Inside a robot's head, one part has to hold the display in place and tie the front shell, rear shell, circuit board and neck together. Depths run back from the middle of the face, X across and Y up: a 55.9 mm display ends at 5.3 mm, with a 2 mm foam ring (radius 23.5 to 27.5 mm) behind it that must be squeezed to 1.4 mm, and a 6.5 mm wide flex tail at Y 22.5; the front shell's four bosses end at 9 mm, on a 30.2 mm radius at 30, 150, 210 and 330°; a steel neck leg begins at 10.6 mm, with M2 threads at (±8, -21) and a 2 mm hole midway; the board lies at 15 mm, with holes at (±21.5, -3) and (10.5, 18.5); and the rear shell rests at 38 mm, at (±19.5, 20.5) and (±18.5, -18). Shocks bring 20 N, heat 85 °C; 20,000 a year.

So many fixed points at different depths call for a moulding, in PC-ABS for the heat. A 1.6 mm plate lies on the front shell's bosses, and a ring on its front presses the middle of the foam and stiffens the plate.

Four posts reach back to the rear shell. They are 4.8 mm thick at the tip and cored from the front, which leaves walls of about 1.25 mm and avoids sinks. Three shorter bosses carry the board, and a notch passes the flex.

At the neck, plastic clamped under a screw would creep and let the head rattle. So shoulder screws with a 2.4 mm shoulder tighten on the steel, and the frame is only 2.25 mm thick there. Crush ribs 0.3 mm high take up the difference. One hole is round and the other a slot, for scatter. A 1.8 mm pin holds the leg in place until the screws are in.

The part in CadQuery (millimetres):

```python
"""Head frame."""

import math
import cadquery as cq

DRAFT = 0.6  # degrees, on bosses, ribs and hidden walls
WALL = 1.6
BOSS_D = 4.0
PILOT_D = 1.6
PILOT_DEEP = 5.6
CLEAR_D = 2.3
LEAD_IN, CORNER = 0.3, 0.5  # chamfers that guide a piece in; the radius of moulded inside corners
FIT_SLOT = 0.4  # of two close holes, one is a slot this much longer than wide, which takes up the scatter of their distance
LENS_T = 1
TAPE_T = 0.5
DISPLAY_T = 2.3
LEDGE_Z = LENS_T + TAPE_T
LEDGE_T = 1.5
CUSHION_R, CUSHION_W, CUSHION_T, CUSHION_SQUEEZE = 27.5, 4, 2, 0.6
FRAME_Z, FRAME_R, FRAME_WINDOW_R, FRAME_EAR_R = 9, 28.2, 14, 2.3
FRAME_SCREW_R, FRAME_SCREW_ANGLES = 30.2, (30, 150, 210, 330)
UPPER_POST, LOWER_POST, POST_END, POST_D, POST_CORE_D = (19.5, 20.5), (18.5, -18), 38, 4.8, 2.4  # four posts of the frame carry the rear shell and set the seam
FLEX_W, FLEX_Y = 9, 22.5  # notch for the display's flex
HEAD_BOARD_Z = 15
HEAD_BOARD_HOLES = [(21.5, -3), (-21.5, -3), (10.5, 18.5)]
NECK_PIN_D = 2
NECK_PIN_PLAY = 0.2
BRACKET_T = 2
LEG_SCREW_X = 8
FRONT_LEG_Y = -21
STEP_D = 3
STEP_L = 2.4
STEP_PLAY = 0.02
STEP_HEAD_D = 4.5
STEP_SQUEEZE, CRUSH_H, CRUSH_W, CRUSH_ANGLES = 0.15, 0.3, 0.4, (90, 210, 330)  # crush ribs on the frame's two bosses stand higher than the shoulders, so the head has no end play; the screws squeeze them by STEP_SQUEEZE
SLOPE = math.tan(math.radians(DRAFT))
FRAME_BACK, DISPLAY_Z = FRAME_Z + WALL, LEDGE_Z + LEDGE_T
STEP_SEAT_Z = FRAME_BACK - STEP_L - STEP_SQUEEZE


def polar(r, angle):
    return r * math.cos(math.radians(angle)), r * math.sin(math.radians(angle))


FRAME_SCREWS = [polar(FRAME_SCREW_R, a) for a in FRAME_SCREW_ANGLES]
FRONT_LEG_SCREWS = [(side * LEG_SCREW_X, FRONT_LEG_Y) for side in (1, -1)]
POSTS = [(side * x, y) for x, y in (UPPER_POST, LOWER_POST) for side in (1, -1)]


def turned(points):
    """A shape turned about Z, from the corners (radius, height) of its half section."""
    return cq.Workplane("XZ").polyline(points).close().revolve(360, (0, 0, 0), (0, 1, 0))


def pin(at, d, tip, root):
    """A drafted boss, or the core pin of a hole: d across at the height tip, growing toward root."""
    length = abs(root - tip)
    return cq.Solid.makeCone(d / 2, d / 2 + length * SLOPE, length, cq.Vector(*at, tip), cq.Vector(0, 0, root - tip))


def boss(at, d, tip, root):
    """A drafted boss that stands up from a flat wall, rounded at its root."""
    foot = d / 2 + (tip - root) * SLOPE
    rim = foot + CORNER + 0.1
    body = turned([(0, tip), (d / 2, tip), (foot, root), (rim, root), (rim, root - 0.3), (0, root - 0.3)])
    return body.edges(cq.selectors.RadiusNthSelector(1)).fillet(CORNER).translate((*at, 0))


def pilot(at, mouth, d=PILOT_D, deep=PILOT_DEEP):
    """The hole for a thread-forming screw, down from its mouth, with its lead-in."""
    return turned([
        (0, mouth + 1),
        (d / 2 + LEAD_IN, mouth + 1),
        (d / 2 + LEAD_IN, mouth),
        (d / 2, mouth - LEAD_IN),
        (d / 2 - deep * SLOPE, mouth - deep),
        (0, mouth - deep),
    ]).translate((*at, 0))


def hole_and_slot(hole, slot, d, z, deep):
    """Two close fits in a row along X: the round hole locates, and the slot only keeps the piece from turning."""
    return (
        cq.Workplane("XY", origin=(0, 0, z))
        .pushPoints([hole]).circle(d / 2)
        .pushPoints([slot]).slot2D(FIT_SLOT + d, d)
        .extrude(deep)
    )


def rib(x0, x1, thick, tip, root, angle=0):
    """A drafted rib that runs out from x0 to x1, turned about Z."""
    grow = abs(root - tip) * SLOPE
    return (
        cq.Workplane("XY", origin=((x0 + x1) / 2, 0, tip))
        .rect(x1 - x0, thick)
        .workplane(offset=root - tip)
        .rect(x1 - x0 + 2 * grow, thick + 2 * grow)
        .loft(ruled=True)
        .rotate((0, 0, 0), (0, 0, 1), angle)
    )


press_z, press_r = DISPLAY_Z + DISPLAY_T + CUSHION_T - CUSHION_SQUEEZE, CUSHION_R - CUSHION_W / 2

# the plate, with its ears and openings
sheet = cq.Workplane("XY", origin=(0, 0, FRAME_Z))
frame = sheet.circle(FRAME_R).extrude(WALL)
for angle in FRAME_SCREW_ANGLES:
    ear = sheet.pushPoints([polar(FRAME_SCREW_R - FRAME_EAR_R, angle)]).slot2D(4 * FRAME_EAR_R, 2 * FRAME_EAR_R, angle)
    frame = frame.union(ear.extrude(WALL))
frame = frame.union(sheet.pushPoints(POSTS).circle(POST_D / 2 + 1.2).extrude(WALL))
frame = frame.cut(
    sheet.circle(FRAME_WINDOW_R)
    .pushPoints([(0, FLEX_Y)]).slot2D(FLEX_W, 3)
    .pushPoints(FRAME_SCREWS).circle(CLEAR_D / 2)
    .extrude(WALL)
)

frame = frame.union(turned([(press_r - 0.45, press_z), (press_r + 1.15, press_z), (press_r + 1.2, FRAME_Z), (press_r - 0.5, FRAME_Z)]))  # stiffens the frame, and presses the cushion
for at in POSTS:
    if at[1] < 0:
        frame = frame.union(pin(at, POST_D + 0.6, press_z, FRAME_Z))  # eyes in that ring, round the lower posts' cores

for at in FRONT_LEG_SCREWS:
    frame = frame.union(pin(at, STEP_HEAD_D + 1.5, STEP_SEAT_Z + CRUSH_H, FRAME_Z))
    for angle in CRUSH_ANGLES:
        crush = rib(STEP_D / 4, STEP_HEAD_D / 2 + 0.2, CRUSH_W, STEP_SEAT_Z, STEP_SEAT_Z + CRUSH_H, angle)
        frame = frame.union(crush.translate((*at, 0)))
frame = frame.cut(hole_and_slot(*FRONT_LEG_SCREWS, STEP_D + STEP_PLAY, STEP_SEAT_Z, FRAME_BACK - STEP_SEAT_Z))

for at in POSTS:
    frame = frame.union(boss(at, POST_D, POST_END, FRAME_BACK))
for at in HEAD_BOARD_HOLES:
    frame = frame.union(boss(at, BOSS_D, HEAD_BOARD_Z, FRAME_BACK))
frame = frame.union(pin((0, FRONT_LEG_Y), NECK_PIN_D - NECK_PIN_PLAY, FRAME_BACK + BRACKET_T, FRAME_BACK))

for at in POSTS:
    frame = frame.cut(pin(at, POST_CORE_D, POST_END - PILOT_DEEP, LEDGE_Z))
    frame = frame.cut(pilot(at, POST_END))
for at in HEAD_BOARD_HOLES:
    frame = frame.cut(pilot(at, HEAD_BOARD_Z, deep=HEAD_BOARD_Z - FRAME_Z))

result = frame
```
